This part carries a toy robot's arm pod on the torso and lets it swing. Distances run along the swing axis from the torso's outer face.

- Torso wall: 2 mm thick, bore 7.8 mm, split front from rear through the axis, so it closes round the part.
- An O-ring, 9 × 1.5 mm, lies against the wall's inner face, squeezed to 1.15 mm.
- The arm swings 45° back and 150° forward. A fixed stop inside fills the sector from straight forward to 15° forward of straight down, outward from radius 6.3 mm, to 4.55 mm behind the inner face. It is ABS and cored: its lower end is open up to 7.35 mm from the axis and 3.3 mm behind the inner face.
- Pod wall: from 1.2 to 2.9 mm out, in two halves welded in the same vertical plane. Its opening will follow this part.
- Free room: radius 9 mm and 7 mm deep in the torso; up to 4.5 mm out in the pod.
- Loads: 1.5 N m on the stop, 1.74 N m bending at the torso wall, 90 N pull.
- 60,000 a year, one design for both sides.

Both walls close round the part, so it can have fixed flanges. I mould it in acetal, which runs well against a plastic wall.

A 7.5 mm journal passes the torso wall between a 17.6 mm collar outside and a flange inside. A 9.2 mm spigot grips the ring. The flange is cut back to the ring's outside, 12.2 mm, except for a lug 90° wide that reaches radius 8.5 mm. With the 75° stop, that leaves the 195° of swing. The lug is 3.4 mm thick: 1.5 N m at 7.4 mm is 203 N, or 27 MPa on the contact with the arm back. With the arm raised, the lug meets the stop's cored end on only 1.15 × 3.4 + 1.05 × 1.25 = 5.2 mm²: 1.5 N m at 7.65 mm is 196 N, or 38 MPa. ABS yields at about 45 MPa, so that end has little to spare. A symmetrical lug suits both shoulders.

In the pod sits a 9 × 14 mm key with an end plate behind it. The long flats cross the weld, so torque shears the seam and doesn't wedge it open. The key lies 0.7 mm off the axis and fits one way only.

The bored journal bends at 1,740 N mm / 38 mm³ = 46 MPa.

CAD program (FreeCAD, mm):

```python
"""Shoulder peg. Origin on the torso's side, Z outward; the stop lug points up, along +X, and the same peg serves both shoulders."""

import math
import FreeCAD as App
import Part
from FreeCAD import Vector

SHOULDER_X = 40.3
WALL = 2
THIN_WALL = 1.6
DRAFT, RIB_DRAFT, LEAD_IN = 1, 0.6, 0.3
SLIP = 0.05
EASE = 0.1
RUN = 0.15
SWING_RING = (9, 1.5, 1.15)
SWING_JOURNAL_D = 7.5
RING_STRETCH = 0.2
TORSO_HALF = 31.2
PEG_LUG_R, PEG_LUG, PEG_FLANGE_T, PEG_THRUST_D, PEG_THRUST_T, PEG_BORE = 8.5, 90, 3.4, 17.6, 1.1, 3.8  # lug: radius, degrees wide
PEG_KEY, PEG_KEY_RISE, PEG_PLATE_T, PEG_PLATE_LAP = (9, 14), 0.7, 1.2, 1.4  # the key lies above the axis, and fits one way only
POD_INSIDE = -6.2


def tan(degrees):
    return math.tan(math.radians(degrees))


def polar(r, degrees):
    return r * math.cos(math.radians(degrees)), r * math.sin(math.radians(degrees))


def oblong(w, h, r=0, x=0, y=0):
    return [(x + w / 2, y - h / 2, r), (x + w / 2, y + h / 2, r), (x - w / 2, y + h / 2, r), (x - w / 2, y - h / 2, r)]


def outline(corners, z=0, inset=0):
    """A wire at height z through corners (x, y, radius), anticlockwise, drawn in by inset."""
    points, bends = [Vector(x, y, z) for x, y, _ in corners], []
    for k, (point, (_, _, radius)) in enumerate(zip(points, corners)):
        a, b = (point - points[k - 1]).normalize(), (points[(k + 1) % len(points)] - point).normalize()
        turn = math.atan2(a.cross(b).z, a.dot(b))
        point = point + Vector(-a.y - b.y, a.x + b.x, 0) * (inset / (1 + a.dot(b)))
        radius = radius and max(radius - inset * math.copysign(1, turn), min(radius, 0.4))
        run = radius * math.tan(abs(turn) / 2)
        middle = point + (b - a).normalize() * (radius * (1 / math.cos(turn / 2) - 1))
        bends.append((point - a * run, middle, point + b * run))
    edges = []
    for bend, following in zip(bends, bends[1:] + bends[:1]):
        if (bend[2] - bend[0]).Length > 1e-6:
            edges.append(Part.Arc(*bend).toShape())
        edges.append(Part.LineSegment(bend[2], following[0]).toShape())
    return Part.Wire(edges)


def prism(wire, height):
    return Part.Face(wire).extrude(Vector(0, 0, height))


def notch(angle, root_r, turn, z0, z1):
    """What a stop rib sweeps in a flange that turns through angle; its middle points along turn."""
    reach = 3 * root_r
    corners = [(0, 0)] + [polar(reach, turn + angle * (k / 4 - 0.5)) for k in range(5)]
    points = [Vector(x, y, z0 - 1) for x, y in corners]
    swept = prism(Part.makePolygon(points + points[:1]), z1 - z0 + 2)
    return swept.cut(Part.makeCylinder(root_r, z1 - z0 + 4, Vector(0, 0, z0 - 2)))


def post(d, tip, root, draft=DRAFT):
    """The core of a well: d at its tip, drafted out toward its root above."""
    return Part.makeCone(d / 2, d / 2 + (root - tip) * tan(draft), root - tip, Vector(0, 0, tip))


def rib(corners, tip, root, draft=RIB_DRAFT):
    """The core of a pocket: that outline at its tip, drafted out toward its root."""
    return Part.makeLoft([outline(corners, tip), outline(corners, root, -abs(root - tip) * tan(draft))], True, True)


def plate(blank, z0, z1):
    """A flange that is parted through its axis: both faces are drafted along Y."""
    reach = 20
    lean = reach * tan(RIB_DRAFT)
    draw = [(-reach, z0 + lean), (0, z0), (reach, z0 + lean), (reach, z1 - lean), (0, z1), (-reach, z1 - lean)]
    points = [Vector(-reach, y, z) for y, z in draw]
    return blank.common(Part.Face(Part.makePolygon(points + points[:1])).extrude(Vector(2 * reach, 0, 0)))


def turned(profile):
    """Revolves a profile of corners (radius, height) about Z, with its seam at -X, away from the lug."""
    points = [Vector(-r, 0, z) for r, z in profile]
    return Part.Face(Part.makePolygon(points + points[:1])).revolve(Vector(0, 0, 0), Vector(0, 0, 1), 360)


def disc(d, z0, z1, less=None):
    """A round flange that is parted through its axis, with a lead-in on both rims; less is its notch."""
    r, edge = d / 2, LEAD_IN + EASE
    flange = turned([(0, z0 - EASE), (r - edge, z0 - EASE), (r, z0 + LEAD_IN), (r, z1 - LEAD_IN), (r - edge, z1 + EASE), (0, z1 + EASE)])
    flange = plate(flange, z0, z1)
    return flange.cut(less) if less else flange


def journal(d, ring, root=LEAD_IN):
    """Grows from root above z = 0, passes a wall down from there, and ends in the spigot that holds the friction ring."""
    bore, _, room = ring
    r, spigot, step = d / 2, (bore + RING_STRETCH) / 2, WALL + RUN
    return turned([(0, root), (r + LEAD_IN, root), (r + LEAD_IN, 0), (r, -LEAD_IN), (r, -step + LEAD_IN), (r + LEAD_IN, -step),
                   (spigot, -step - SLIP), (spigot, -WALL - room - LEAD_IN), (0, -WALL - room - LEAD_IN)])


def ring_radius(ring):
    """How far a ring on its spigot reaches from the axis."""
    return (ring[0] + RING_STRETCH) / 2 + ring[1]


PEG_SEAT = SHOULDER_X + POD_INSIDE - TORSO_HALF + EASE  # where the peg's plate bears inside the pod


def peg_key():
    """Its long flats cross the pod's seam, so that torque shears the weld and doesn't wedge it open. X is up."""
    high, long = PEG_KEY
    low, top, lean = PEG_KEY_RISE - high / 2, PEG_KEY_RISE + high / 2, long / 2 * tan(RIB_DRAFT)
    return [(top - lean, -long / 2, 0.8), (top, 0, 0), (top - lean, long / 2, 0.8),
            (low + lean, long / 2, 0.8), (low, 0, 0), (low + lean, -long / 2, 0.8)]


def peg_bore(top=10):
    pocket = oblong(*(size - 2 * THIN_WALL for size in PEG_KEY), 1.5, PEG_KEY_RISE)
    return rib(pocket, WALL, top).fuse(post(PEG_BORE, -WALL - SWING_RING[2] - PEG_FLANGE_T - 1, WALL + 1))


face = -WALL - SWING_RING[2]
peg = journal(SWING_JOURNAL_D, SWING_RING)
lug_notch = notch(360 - PEG_LUG, ring_radius(SWING_RING), 180, face - PEG_FLANGE_T, face)
lug = disc(2 * PEG_LUG_R, face - PEG_FLANGE_T, face, less=lug_notch)
key = prism(outline(peg_key(), 0.5), PEG_SEAT)
blank = prism(outline(peg_key(), PEG_SEAT - 1, -PEG_PLATE_LAP), PEG_PLATE_T + 2)
blank = blank.common(Part.makeCylinder(PEG_THRUST_D / 2, PEG_PLATE_T + 4, Vector(0, 0, PEG_SEAT - 2)))
peg = peg.multiFuse([disc(PEG_THRUST_D, 0, PEG_THRUST_T), lug, key, plate(blank, PEG_SEAT, PEG_SEAT + PEG_PLATE_T)])
peg = peg.cut(peg_bore()).removeSplitter()

result = peg
Part.show(result)
```
